- Back wall of the shaft in which sold drinks fall on a belt, in a chilled vending cabinet. It leads them on to the belt and lets air return to the fans behind.
- Datum: the belt's top, the front face of four posts, and the first post's middle.
- Posts at 0, 862, 908 and 1,500 along; each has M5 threads 77.5 and 257.5 up, whose nuts stand 1.5 proud.
- The belt's near edge is 10.7 in front of the posts.
- Trays hang from 285 up. Side walls stand at −34 and 1,606.
- Two 20 mm sensors at 1,121 along, 31.5 and 117.5 up.
- Air: at least 0.04 m² open, none between 850 and 1,320, where customers reach in.
- Drinks are 65 mm across and up to 0.54 kg.
- It comes out for cleaning. 200 a year.

One sheet does it: 0.8 mm galvanised steel, laser cut, deburred on all edges, folded once and powder coated. It is 1,614 mm long, nearly wall to wall, and eight screws hold it to the posts.

The bottom edge is folded forward at about 45°. It ends some 3 mm over the belt's edge and 4 mm above it, so a drink can't wedge between belt and wall. The fold also stiffens the edge that gets hit. It lies where customers reach in, and square-cut 0.8 mm sheet can cut a finger. So both its corners are rounded to 0.3 mm before coating, which leaves only 0.2 mm flat between them.

Air passes through 68 upright slots, 14 × 60 mm, together 0.054 m². They are much narrower than a drink, and stand upright so that a falling one slides along them. The stretch behind the customer's opening is left closed, apart from the two sensor holes.

The longest span between posts is 862 mm. Thin sheet may drum there when a bottle strikes it; that is the price of a light piece that one person lifts out.

The model, in CadQuery:

```python
"""Guard. x runs along, y to the back and z up; the first post's middle is at x = -871.2, the posts' front face at y = -170.5 and the belt's top at z = 782.5."""

import math
import cadquery as cq

NUT_HEAD = 1.5
SONAR_D = 20
LINER_X = (-905, 735)
LINER_T = 0.8
LANE = 90
LANES = (9, 6)
TRAY_X = (-440, 333)
SLIDE_T = 12.7
SLIDE_HOLES = (-158, 320)
POST = (25, 25, 1.5)
GUARD_Z = (787, 798, 1060)
GUARD_FOOT_Y = -184
GUARD_SCREW_Z = (860, 1040)
DROP_SENSOR = (250, 814)
FLAP_SWITCH = (250, 900)
RETURN_SLOT, RETURN_X, RETURN_Z = (14, 60), [*range(-830, -49, 30), *range(470, 591, 30), 665, 695], (910, 985)  # clear of the customer's opening and the posts
TRAY_W = [n * LANE / 2 + 1 for n in LANES]  # half widths
RACK_POSTS = [(x + s * (w + SLIDE_T + POST[0] / 2), y) for x, w in zip(TRAY_X, TRAY_W) for s in (-1, 1) for y in SLIDE_HOLES]
POST_FACE = SLIDE_HOLES[0] - POST[1] / 2
GUARD_Y = POST_FACE - NUT_HEAD - LINER_T
GUARD_HOLES = [(x, z) for x, y in RACK_POSTS[::2] for z in GUARD_SCREW_Z]

x0, x1 = GUARD_HOLES[0][0] - 12, LINER_X[1] - 4
middle = (x0 + x1) / 2
back = GUARD_Y + LINER_T
fold = math.atan2(GUARD_Y - GUARD_FOOT_Y, GUARD_Z[1] - GUARD_Z[0])  # from the vertical
back_fold_z = GUARD_Z[1] - LINER_T * math.tan(fold / 2)

guard = (
    cq.Workplane("YZ", origin=(x0, 0, 0))
    .polyline([
        (GUARD_Y, GUARD_Z[2]),
        (GUARD_Y, GUARD_Z[1]),
        (GUARD_FOOT_Y, GUARD_Z[0]),
        (GUARD_FOOT_Y + LINER_T * math.cos(fold), GUARD_Z[0] - LINER_T * math.sin(fold)),
        (back, back_fold_z),
        (back, GUARD_Z[2]),
    ])
    .close()
    .extrude(x1 - x0)
)
# the bend, with an inner radius of the sheet's thickness
guard = guard.edges(cq.selectors.NearestToPointSelector((middle, GUARD_Y, GUARD_Z[1]))).fillet(LINER_T)
guard = guard.edges(cq.selectors.NearestToPointSelector((middle, back, back_fold_z))).fillet(2 * LINER_T)
guard = guard.faces("<Y").edges("|X").fillet(0.3)  # both corners of the fold's front edge, which fingers can reach; all other edges are deburred

openings = (
    cq.Workplane("XZ", origin=(0, POST_FACE, 0))
    .pushPoints(GUARD_HOLES)
    .circle(5.5 / 2)
    .pushPoints([DROP_SENSOR, FLAP_SWITCH])
    .circle(SONAR_D / 2)
    .pushPoints([(x, z) for x in RETURN_X for z in RETURN_Z])
    .slot2D(RETURN_SLOT[1], RETURN_SLOT[0], 90)  # the air's way back to the fans
    .extrude(5)
)

result = guard.cut(openings)
```
